A spraying quadcopter's hub has four arm brackets standing on a lower plate, which fixes their places. This part ties their tops together and carries the electronics. 300 a year.

Positions are in mm from the hub's centre, x forward.
- Brackets: one on each diagonal, 50 wide. Each has six M4 threads in its top, 246, 259 and 272 out along the diagonal and 20.5 to either side of it.
- Posts with an M4 thread: (±168, ±68), (±87.8, ±192.5) and (−127.8, ±199.8).
- At full thrust each bracket pushes inward along its diagonal with 2.8 kN. Its screws clamp with 4 kN each.
- Six electronic modules are stuck on top: along the centre line and around (105, ±72) and (−105, 70). Their leads come up from below.
- The canopy leaves a room 440 across.
- Damp, with some spray drift. Mass matters.

The push is in the plane of the part, so a flat sheet does the job: 2.5 mm aluminium 6061-T6, laser-cut and anodised. Across a pair of screw holes a bracket's width leaves 41 × 2.5 mm, so 2.8 kN gives 27 MPa.

All 34 holes are 4.5 mm, clear of their M4 screws. The lower plate already places the brackets, and a second set of close holes would fight it. Friction carries the load: 6 × 4 kN × 0.15 = 3.6 kN against 2.8 kN. The posts hold the sheet between the brackets, so that it doesn't buckle.

The outline is about 436 mm across, which clears the canopy. Eight windows with rounded corners let the leads through and take out about 0.24 kg. The solid bands between them lie where the modules stick.

CAD program (build123d, mm):

```python
"""Upper plate."""

import math
from collections import namedtuple
from functools import cache
from build123d import *

ARM_Z = 667                                    # floor to the arms' axes
ARM_ANGLES = (45, 135, 225, 315)               # front left, rear left, rear right, front right
CLEAR = {3: 3.4, 4: 4.5, 5: 5.5, 6: 6.6}
PITCH = {3: 0.5, 4: 0.7, 5: 0.8, 6: 1.0, 8: 1.25, 12: 1.0, 16: 1.5, 18: 1.5}      # fine from M12 on
PLATE_T = 2.5
LOWER_Z = 637                                  # underside of the lower plate
FLOOR_Z = LOWER_Z + PLATE_T
HUB_NOSE, HUB_CORNER, HUB_WAIST = (186, 58), (226, 184), 191
UPPER_INSET = 9
CANOPY_WALL = 2.1
CANOPY_DRAFT = 3
CANOPY_RIM = FLOOR_Z + 2
CANOPY_SCREW_X = 85
CANOPY_SCREW_Z = 667
CANOPY_PAD = 2.5
AERIAL_X = -125
AERIAL_Z = 654
POST, END_POSTS = 12, (168, 68)                # square bar; those at nose and tail keep the upper plate from buckling
SEAT_SCREWS = [(x, y) for x in (246, 272) for y in (-20.5, 20.5)]
SEAT_DOWELS = [(259, y) for y in (-20.5, 20.5)]
SEAT_TOP_SCREWS = SEAT_SCREWS + SEAT_DOWELS
X, Y, Z = Vector(1, 0, 0), Vector(0, 1, 0), Vector(0, 0, 1)
CUT = Mode.SUBTRACT
Bore = namedtuple("Bore", "kind d at along depth through", defaults=[False])


def sin(a):
    return math.sin(math.radians(a))


def cos(a):
    return math.cos(math.radians(a))


def tan(a):
    return math.tan(math.radians(a))


def outline(points):
    """A closed sketch through corners (u, v) or (u, v, radius)."""
    corners, runs = [Vector(p[0], p[1]) for p in points], []
    for k, here in enumerate(corners):
        if len(points[k]) < 3 or not points[k][2]:
            runs.append([here])
            continue
        a, b, r = (corners[k - 1] - here).normalized(), (corners[(k + 1) % len(corners)] - here).normalized(), points[k][2]
        half = a.get_angle(b) / 2
        runs.append([here + a * (r / tan(half)), here + (a + b).normalized() * (r / sin(half) - r), here + b * (r / tan(half))])
    edges = []
    for run, following in zip(runs, runs[1:] + runs[:1]):
        if len(run) == 3:
            edges.append(Edge.make_three_point_arc(*run))
        if (following[0] - run[-1]).length > 1e-6:
            edges.append(Edge.make_line(run[-1], following[0]))
    face = Face(Wire(edges))
    return face if face.normal_at().Z > 0 else -face


def oblong(u0, u1, v0, v1, r=0):
    return outline([(u0, v0, r), (u1, v0, r), (u1, v1, r), (u0, v1, r)])


def inset(points, by):
    """An anticlockwise polygon with every side moved inward."""
    moved = []
    for k, p in enumerate(points):
        here = Vector(*p)
        a, b = (here - Vector(*points[k - 1])).normalized(), (Vector(*points[(k + 1) % len(points)]) - here).normalized()
        shift = (Z.cross(a) + Z.cross(b)) * (by / (1 + a.dot(b)))
        moved.append((here.X + shift.X, here.Y + shift.Y))
    return moved


def prism(sketch, axis, start, end, mode=Mode.ADD, taper=0):
    """Extrudes a sketch along "x" (drawn in y, z), "y" (in x, z) or "z" (in x, y)."""
    plane, way = {"x": (Plane.YZ, X), "y": (Plane.XZ, Y), "z": (Plane.XY, Z)}[axis]
    return extrude(Pos(way * start) * (plane * sketch), abs(end - start), dir=way * math.copysign(1, end - start), taper=taper, mode=mode)


def lathe(profile, at=(0, 0, 0), along=Z, mode=Mode.ADD):
    """Revolves corners (radius, height) about an axis."""
    frame = Plane(Vector(at), z_dir=along)
    return revolve(frame.location * (Plane.XZ * outline(profile)), Axis(frame.origin, frame.z_dir), mode=mode)


def tap_drill(hole):
    """Diameter and full depth of the drilling under a thread."""
    return round(hole.d - PITCH[hole.d], 1), hole.depth + 2.5 * PITCH[hole.d]


def drill(holes):
    bits = []
    for hole in holes:
        r, deep = hole.d / 2, hole.depth
        profile = [(0, 0), (r, 0), (r, deep), (0, deep)]
        if hole.kind == "tap" and not hole.through:
            core, full = tap_drill(hole)
            profile[3:] = [(core / 2, deep), (core / 2, full), (0, full + core / 2 / tan(59))]
        bits.append(lathe(profile, hole.at, hole.along, Mode.PRIVATE))
    add(bits, mode=CUT)


def on(place, *point):
    return (place * Pos(*point)).position


HUB_QUARTER = [HUB_NOSE, HUB_CORNER, HUB_CORNER[::-1], (0, HUB_WAIST)]
HUB_HALF = HUB_QUARTER + [(-x, y) for x, y in HUB_QUARTER[2::-1]]
HUB_PLAN = HUB_HALF + [(x, -y) for x, y in HUB_HALF[::-1]]
WAIST_ANGLE = math.degrees(math.atan2(HUB_CORNER[0] - HUB_WAIST, HUB_CORNER[1]))


def skirt(x, side, z):
    """A point on the outside of the side skirt, and the way it looks."""
    level = Vector(-math.copysign(sin(WAIST_ANGLE), x), side * cos(WAIST_ANGLE), 0)
    point = Vector(x, side * (HUB_WAIST + abs(x) * tan(WAIST_ANGLE)), z) - level * ((z - CANOPY_RIM) * tan(CANOPY_DRAFT))
    return point, level * cos(CANOPY_DRAFT) + Z * sin(CANOPY_DRAFT)


def post_place(point, way, back):
    """A place on the lower plate, square to the skirt and behind a point of it."""
    centre = point - way * back
    return Pos(centre.X, centre.Y, FLOOR_Z) * Rot(0, 0, math.degrees(math.atan2(way.Y, way.X)))


CANOPY_SCREWS = [skirt(x, side, CANOPY_SCREW_Z) for side in (-1, 1) for x in (-CANOPY_SCREW_X, CANOPY_SCREW_X)]
AERIALS = [skirt(AERIAL_X, side, AERIAL_Z) for side in (-1, 1)]
ARMS = [Pos(0, 0, ARM_Z) * Rot(0, 0, a) for a in ARM_ANGLES]
SEAT_TOP_POINTS = [on(arm, x, y, 0) for arm in ARMS for x, y in SEAT_TOP_SCREWS]
POST_BACK = CANOPY_WALL + CANOPY_PAD + POST / 2
POSTS = [post_place(at, way, POST_BACK + 3) for at, way in CANOPY_SCREWS] + [post_place(at, way, POST_BACK + 4) for at, way in AERIALS]
POSTS += [Pos(x * END_POSTS[0], y * END_POSTS[1], FLOOR_Z) for x in (-1, 1) for y in (-1, 1)]
UPPER_WINDOWS = [oblong(-62, 62, 42, 132, 14), oblong(-62, 62, -132, -42, 14), oblong(-92, -56, -34, 34, 10), oblong(56, 82, -30, 30, 10)]


def plate(plan, holes, windows=()):
    with BuildPart() as sheet:
        prism(outline(plan), "z", 0, PLATE_T)
        add([prism(window, "z", 0, PLATE_T, Mode.PRIVATE) for window in windows], mode=CUT)
        drill([Bore("drill", d, (x, y, 0), Z, PLATE_T, True) for x, y, d in holes])
    return sheet.part


@cache
def make_upper_plate():
    screws = [(p.X, p.Y, CLEAR[4]) for p in SEAT_TOP_POINTS + [at.position for at in POSTS]]
    corners = [Pos(x * 132, y * 128) * oblong(-26, 26, -26, 26, 16) for x in (-1, 1) for y in (-1, 1)]
    return plate([(x, y, 3) for x, y in inset(HUB_PLAN, UPPER_INSET - 2)], screws, UPPER_WINDOWS + corners)


result = make_upper_plate()
```
